Inside a sealed tube under water, 125 W must reach the wall, and 170 W at peaks, with less than 30 K of rise. Ten a year.

x runs forward from the rear cap's inner face, y up from the underside of the electronics tray.

- Tube: 128 mm bore, axis at y 7. A pad, 2 mm thick and 6 W/m K, is to be squeezed to 1.5 mm.
- Tray above, which brings down the motor drives' share of the heat: M5 at x 32/64/96/126.
- Tray's foot: ends at x 9.5; M5 at y −20.
- Two converters, one on each flank, 111 long and 36 high, centred at x 80, y −22; M3 at x 31.5/128.5.
- Guide pins, 8 mm: from the rear at y −8, tip at x 24; from the front at y −43, tip at x 206.
- Connector, 48 wide and 30 long: underside at y −32, mouth at x 213, M3 at x 188/197.
- Sensor wiring fills x below 20 under y −30.

The heat has to cross from flat converters to a round tube. I mill one upright web from 19 mm 6063-T6 bar. The converters bolt to its two flanks, back to back, through shared M3 threads.

The sole is cut to a radius of 62.5 mm about the tube's axis, which leaves 1.5 mm for the pad. It is 189 mm long. The heat comes down over 112 mm of that, and the low toe carries it only some 30 mm further, so a pad of 6 W/m K has 0.0015 / (6 × 0.142 × 0.019) = 0.093 K/W. At peaks the converters pass on 2.5 kW at 96 %, so 104 W comes from them, on average 33.5 mm above the sole. The other 66 W comes from the tray, 55.5 mm above it. The mean path is 42 mm, and much the same at 125 W, so 6061 would add 0.042 / (167 × 0.112 × 0.019) = 0.118. At 125 W that would make 26 K at the web's top, and at 170 W 36 K, before the joints.

That would miss the 30 K at peaks by 6 K, and by more with the joints. So the web is of 6063-T6, which has 200 W/m K and takes the metal to 0.042 / (200 × 0.112 × 0.019) = 0.099. With the pad of 6 W/m K the peak would still be 33 K, so I ask the pad's designer for one of 12 W/m K, as thick and as soft, with the film that slides on the tube counted in. That takes the pad to 0.05 K/W and the peak to 25 K, which leaves 5 K for the joints. The sole and its gap are the same for either pad.

The sole runs on forward under the connector as a low toe, whose top at y −32 is the connector's seat. At the rear the lower corner is cut away for the sensor wiring.

The pins' holes are reamed 0.02 mm over size, because the pins set the pad's squeeze at both ends. The front hole has a 1.5 mm lead-in, since that pin is found blind.

CAD program (build123d, mm):

```python
"""Heat sink. Carries both main converters. Its sole is rounded to the tube: 125 W, and 170 W at the peak, go to the tube's wall at 0.15 K/W, before the joints, in 6063-T6 and through a pad of 12 W/m K. Its x runs forward, its y up."""

from typing import NamedTuple
from build123d import *

UP = (0, 0, 1)
DOWN = (0, 0, -1)
SIDES = (-1, 1)
PITCH = {2: 0.4, 2.5: 0.45, 3: 0.5, 4: 0.7, 5: 0.8, 6: 1, 8: 1.25}
PIN_GRIP = 0.02
BOTTLE_BORE = 128
TRAY_T = 9.53
TRAY_DROP = 7
TRAY_SCREW_AT = (16, -20)
SINK_T = 19.05
SINK_END = 213
SINK_HEEL = (24, -28)
SINK_TOE = (136, -32)
SINK_SCREW_YS = (32, 64, 96, 126)
PAD_GAP = 1.5
GUIDE_PIN = (8, 40)
GUIDE_ZS = (-8, -43)
MAIN_CONVERTER = (36, 111, 10)
MAIN_AT = (80, -22)
DRIVE_PLUG_SCREW_YS = (-25, -16)
RUNNING = 0.02


class Bore(NamedTuple):
    """A hole from "at" along "along". A tapped one has the size d over its thread and the tap drill's size below."""

    at: tuple
    along: tuple
    d: float
    depth: float
    thread: float = 0
    pitch: float = 0
    sink: float = 0
    seat: tuple = (0, 0)
    through: bool = True
    reamed: bool = False

    @property
    def core(self):
        return round(self.d - self.pitch + 0.001, 2 if self.d < 3 else 1) if self.thread else self.d


def tapped(at, along, size, length, through=0, seat=(0, 0)):
    """A tapped hole: blind and drilled three pitches deeper, or drilled through that depth."""
    d, pitch = size if isinstance(size, tuple) else (size, PITCH[size])
    return Bore(at, along, d, through or round(length + 3 * pitch, 1), length, pitch, seat=seat, through=bool(through))


def pin_hole(at, along, d, depth, grip=PIN_GRIP, through=False):
    return Bore(at, along, d - grip, depth, through=through, reamed=True)


def outline(corners, plane=Plane.XY):
    """A polygon; a corner with a third number is rounded to that radius."""
    with BuildSketch(plane) as sketch:
        with BuildLine():
            Polyline(*[c[:2] for c in corners], close=True)
        make_face()
        for x, y, r in (c for c in corners if len(c) > 2):
            fillet(sketch.vertices().sort_by_distance((x, y, 0))[0], r)
    return sketch.sketch


def drill(bores):
    """Cuts the holes out of the piece that is being built."""
    tools = []
    for b in bores:
        wall = [(b.core / 2, b.depth), (0, b.depth + (0 if b.through else 0.3 * b.core))]
        if 0 < b.thread < b.depth:
            wall = [(b.d / 2, b.thread), (b.core / 2, b.thread), *wall]
        elif b.thread:
            wall[0] = (b.d / 2, b.depth)
        if b.seat[0]:
            mouth = [(b.seat[0] / 2, 0), (b.seat[0] / 2, b.seat[1]), (b.d / 2, b.seat[1])]
        else:
            mouth = [(b.sink / 2, 0), (b.d / 2, (b.sink - b.d) / 2)] if b.sink else [(b.d / 2, 0)]
        face = Face(Wire.make_polygon([(r, 0, z) for r, z in [(0, 0), *mouth, *wall]]))
        tools.append(Solid.revolve(face, 360, Axis.Z).moved(Location(Plane(b.at, z_dir=b.along))))
    add(tools, mode=Mode.SUBTRACT)


def unit_screws(size):
    return [(0, s * (size[1] / 2 - 7)) for s in SIDES]


SOLE_R = BOTTLE_BORE / 2 - PAD_GAP
SOLE_Z = TRAY_DROP - SOLE_R
SINK_OUTLINE = [(TRAY_T, 0), (TRAY_T, SINK_HEEL[1]), (*SINK_HEEL, 6), (SINK_HEEL[0], SOLE_Z - 0.5), (SINK_END, SOLE_Z - 0.5), (SINK_END, SINK_TOE[1]), (*SINK_TOE, 6), (SINK_TOE[0], 0)]
SINK_UNIT_SCREWS = [tapped((MAIN_AT[0] + v, MAIN_AT[1], SINK_T), DOWN, 3, SINK_T, SINK_T) for _, v in unit_screws(MAIN_CONVERTER)]
SINK_GUIDES = [pin_hole((y, z, SINK_T / 2), (way, 0, 0), GUIDE_PIN[0], depth, grip=-RUNNING)._replace(sink=GUIDE_PIN[0] + 2 * lead_in)
               for y, z, way, depth, lead_in in zip((TRAY_T, SINK_END), GUIDE_ZS, (1, -1), (16, 10), (0.5, 1.5))]
SINK_HOLES = [*SINK_UNIT_SCREWS, *[tapped((y, 0, SINK_T / 2), (0, -1, 0), 5, 12.5) for y in SINK_SCREW_YS], tapped((TRAY_T, TRAY_SCREW_AT[1], SINK_T / 2), (1, 0, 0), 5, 12.5),
              *SINK_GUIDES, *[tapped((SINK_END + y, SINK_TOE[1], SINK_T / 2), (0, -1, 0), 3, 7) for y in DRIVE_PLUG_SCREW_YS]]
TUBE_AXIS = Plane((0, TRAY_DROP, SINK_T / 2), z_dir=(1, 0, 0))

with BuildPart() as part:
    extrude(outline(SINK_OUTLINE), SINK_T, dir=UP)
    with BuildSketch(TUBE_AXIS):
        Circle(SOLE_R)
    extrude(amount=SINK_END, mode=Mode.INTERSECT)
    drill(SINK_HOLES)

result = part.part
```
